- Tie rod of a robot's levelling linkage. Its length must equal the arm beside it: 1,220 mm between pins.
- Each pin carries a greased double-row taper bearing, 74 mm outside and 42 mm wide.
- Both sides of each bearing are closed by a round cover of 106 mm, with four M5 screws on 90 mm. The covers' spigots fit the same 74 mm bore; with the bearing they fill 56 mm between the covers' faces.
- A 34 mm cable bundle runs along one side, in clips with M6 screws 270 and 950 mm from the lower pin.
- Load: 12 kN pull or push in the hardest stop.
- Dusty hall; 300 a year.

Push decides the section, as a long rod can buckle. I use an I-beam 52 mm deep and 44 mm wide, with 10 mm rims and a 12 mm web. Its weaker way gives π² × 170,000 × 146,600 / 1,220² = 165 kN, against 12 needed. That is generous, but thinner walls would save little and be harder to cast.

Sand-cast ductile iron gives beam and eyes in one piece. The eyes are 112 mm across, so that after draft and a chamfered rim the 106 mm covers still seat fully. Each eye is bored straight through at 74 mm, with no shoulder: the covers hold the bearing. Both eyes are bored in one set-up, which keeps the 1,220 mm true and the tool level.

The beam stays solid for 30 mm at each cable clip, so the M6 threads have full depth.

The model, in CadQuery:

```python
"""Lower rod."""

import math
import cadquery as cq

LOWER_ARM_LENGTH = 1220
DRAFT = 1.5
LEAD = 1
PITCH = {5: 0.8, 6: 1}
PIN_BEARING = (40, 74, 42)
EYE_D = 112
EYE_HALF = 28
EYE_PCD = 90
EYE_BOLTS = 4
ROD_DEPTH, ROD_HALF, ROD_RIM, ROD_WEB = 52, 22, 10, 12
ARM_CLIP = 34
ROD_CLIPS = (270, 950)
PAD = 30
EYES = (0, LOWER_ARM_LENGTH)


def polar(radius, degrees):
    return radius * math.cos(math.radians(degrees)), radius * math.sin(math.radians(degrees))


def revolved(points):
    return cq.Workplane("XZ").polyline(points).close().revolve(360, (0, 0, 0), (0, 1, 0))


def tapped(plane, places, thread, length):
    """Cutters for tapped holes that go down from the plane."""
    pitch = PITCH[thread]
    d = round(thread - pitch + 0.01, 1)
    depth = length + 3 * pitch
    hole = revolved([
        (0, 0), (thread / 2, 0), (thread / 2, -length), (d / 2, -length),
        (d / 2, -depth), (0, -depth - 0.3 * d),
    ]).val()
    return cq.Workplane(plane).pushPoints(places).eachpoint(lambda loc: hole.moved(loc), True)


def boss_d(d, height):
    """What the draft leaves of a boss's diameter, so far from the parting."""
    return round(d - 2 * abs(height) * math.tan(math.radians(DRAFT)), 1)


# An I-beam between two eyes; it is solid at the pads.
body = (
    cq.Workplane("XY", origin=(LOWER_ARM_LENGTH / 2, 0, 0))
    .rect(LOWER_ARM_LENGTH, ROD_DEPTH)
    .extrude(ROD_HALF, taper=DRAFT)
    .faces(">Z").edges("|X").fillet(4)
    .mirror("XY", union=True)
)

bay_starts = (EYE_D / 2 + 20, *(x + PAD / 2 for x in ROD_CLIPS))
bay_ends = (*(x - PAD / 2 for x in ROD_CLIPS), LOWER_ARM_LENGTH - EYE_D / 2 - 20)
for start, end in zip(bay_starts, bay_ends):
    outline = cq.Sketch().rect(end - start, ROD_DEPTH - 2 * ROD_RIM).vertices().fillet(12)
    bay = (
        cq.Workplane(cq.Plane(((start + end) / 2, 0, ROD_HALF), (1, 0, 0), (0, 0, -1)))
        .placeSketch(outline)
        .extrude(ROD_HALF - ROD_WEB / 2, taper=5)
        .faces("<Z").edges().fillet(4)
    )
    body = body.cut(bay).cut(bay.mirror("XY"))

# The eyes, with the corner rounded where they meet the beam
eye = cq.Workplane("XY").circle(EYE_D / 2).extrude(EYE_HALF, taper=DRAFT).mirror("XY", union=True)
for x, joint in zip(EYES, (51, LOWER_ARM_LENGTH - 51)):
    body = (
        body.union(eye.translate((x, 0, 0)))
        .edges(cq.selectors.BoxSelector(
            (joint - 7, -ROD_DEPTH / 2 - 1, -ROD_HALF - 1),
            (joint + 7, ROD_DEPTH / 2 + 1, ROD_HALF + 1),
        ))
        .fillet(5)
    )

# What the chamfer mill takes off the rims of machined faces
rim_r = boss_d(EYE_D, EYE_HALF) / 2
rim = revolved([
    (rim_r - LEAD - 1, EYE_HALF + 1),
    (rim_r + LEAD, EYE_HALF + 1),
    (rim_r + LEAD, EYE_HALF - 2 * LEAD),
])

# Both eyes are bored through, with a lead-in at each face
bore_r = PIN_BEARING[1] / 2
bore = revolved([
    (0, EYE_HALF), (bore_r + LEAD, EYE_HALF), (bore_r, EYE_HALF - LEAD),
    (bore_r, -EYE_HALF + LEAD), (bore_r + LEAD, -EYE_HALF), (0, -EYE_HALF),
])

for x in EYES:
    for tool in (rim, rim.mirror("XY"), bore):
        body = body.cut(tool.translate((x, 0, 0)))

eye_screws = []
for x in EYES:
    for k in range(EYE_BOLTS):
        dx, dy = polar(EYE_PCD / 2, (180 + 360 * k) / EYE_BOLTS)
        eye_screws.append((x + dx, dy))

for side in (1, -1):
    face = cq.Plane((0, 0, side * EYE_HALF), (1, 0, 0), (0, 0, side))
    body = body.cut(tapped(face, eye_screws, 5, 13))

rod_top = cq.Plane((0, 0, ROD_HALF), (1, 0, 0), (0, 0, 1))
result = body.cut(tapped(rod_top, [(x, ARM_CLIP / 2 - 4) for x in ROD_CLIPS], 6, 12))
```
